Between the motor and the reducer of a robot's vertical axis runs one spur stage, and this is its large wheel. Its pinion has module 3, 24 teeth and a face of 36 mm, and stands 207 mm from the axis; the wheel sits on the reducer's hollow input, on a spigot of 136 mm that is 6 mm high, with six M8 threads on a 150 mm circle in the face around it, and cables pass through the middle. The motor's peak of 70 N m comes in at the pinion, the wheel turns at up to 650 rpm in grease, the room around it is 368 mm across, and 400 are built a year.

At a distance of 207 mm, module 3 asks for 138 teeth in all, so the wheel gets 114. Its tip circle of 348 mm leaves 10 mm to the wall of the room.

The tooth force is 70 × 114/24 = 333 N m over 0.171 m, or 1.9 kN. On a face of 31.75 mm that is light work. This width also lets the pinion overlap by about 2 mm on each side, so the stack's height needs no adjustment.

A ring flame cut from 42CrMo4 plate saves no steel against a slice of bar, as the plate around it is lost. But its hole drops out as one disc, where the slice takes a saw cut of 350 mm and has 3.6 kg bored to chips. It is bored a little small, hobbed and hardened; only then is the bore finished to fit the spigot, true to the teeth, because hardening moves it too. The flanks aren't ground, so each tooth is cut 0.18 mm thin to leave room for distortion. Six screws clamp the wheel flat on the input. Six further holes of 8.5 mm hold the blank while it is machined.

The part in CadQuery (millimetres):

```python
"""Centre gear."""

import math
import cadquery as cq

CLEAR = {8: 9}
BACKLASH = 0.06
LEAD_IN = 1
TOOLING = 8.5

GEAR_BOLTS = (75, 6, 0)
CENTRE_T = 31.75
CENTRE_BORE = 136
MAIN_MODULE = 3
CENTRE_TEETH = 114
CENTRE_CLAMPS = (125, 6, 30)


def polar(r, angle):
    return r * math.cos(math.radians(angle)), r * math.sin(math.radians(angle))


def tip(count, module):
    return module * (count + 2)


def drill(body, d, r, count, start):
    """Through holes on a circle of radius r."""
    return body.faces(">Z").workplane(origin=(0, 0, 0)).polarArray(r, start, 360, count).hole(d)


def flank(module, count, backlash):
    """(radius, half the tooth's angle) from root to tip of an involute of 20 degrees."""
    pitch = module * count / 2
    base, root = pitch * math.cos(math.radians(20)), pitch - 1.25 * module

    def involute(r):
        a = math.acos(min(base / r, 1))
        return math.tan(a) - a

    return [(r, (math.pi * module / 2 - backlash) / (2 * pitch) + involute(pitch) - involute(r)) for r in (root + 2.25 * module * k / 4 for k in range(5))]


def cut_teeth(body, module, count, low, high):
    """Spur teeth, with a tooth on +x."""
    side = [polar(r, 180 / count - math.degrees(a)) for r, a in flank(module, count, BACKLASH * module)]
    other = [(x, -y) for x, y in side]
    gap = (
        cq.Workplane("XY", origin=(0, 0, low - 0.2))
        .moveTo(*side[0])
        .spline(side[1:], includeCurrent=True)
        .lineTo(side[-1][0] + module, side[-1][1])
        .lineTo(side[-1][0] + module, other[-1][1])
        .lineTo(*other[-1])
        .spline(other[-2::-1], includeCurrent=True)
        .close()
        .extrude(high - low + 0.4)
        .val()
    )
    gaps = cq.Workplane("XY").polarArray(0, 180 / count, 360, count).eachpoint(lambda loc: gap.moved(loc))
    return body.cut(gaps)


wheel = (
    cq.Workplane("XY")
    .circle(tip(CENTRE_TEETH, MAIN_MODULE) / 2)
    .circle(CENTRE_BORE / 2)
    .extrude(CENTRE_T)
    .faces(">Z")
    .edges(cq.selectors.RadiusNthSelector(0))
    .chamfer(LEAD_IN)
)
wheel = drill(wheel, TOOLING, *CENTRE_CLAMPS)
wheel = drill(wheel, CLEAR[8], *GEAR_BOLTS)
wheel = cut_teeth(wheel, MAIN_MODULE, CENTRE_TEETH, 0, CENTRE_T)

result = wheel
```
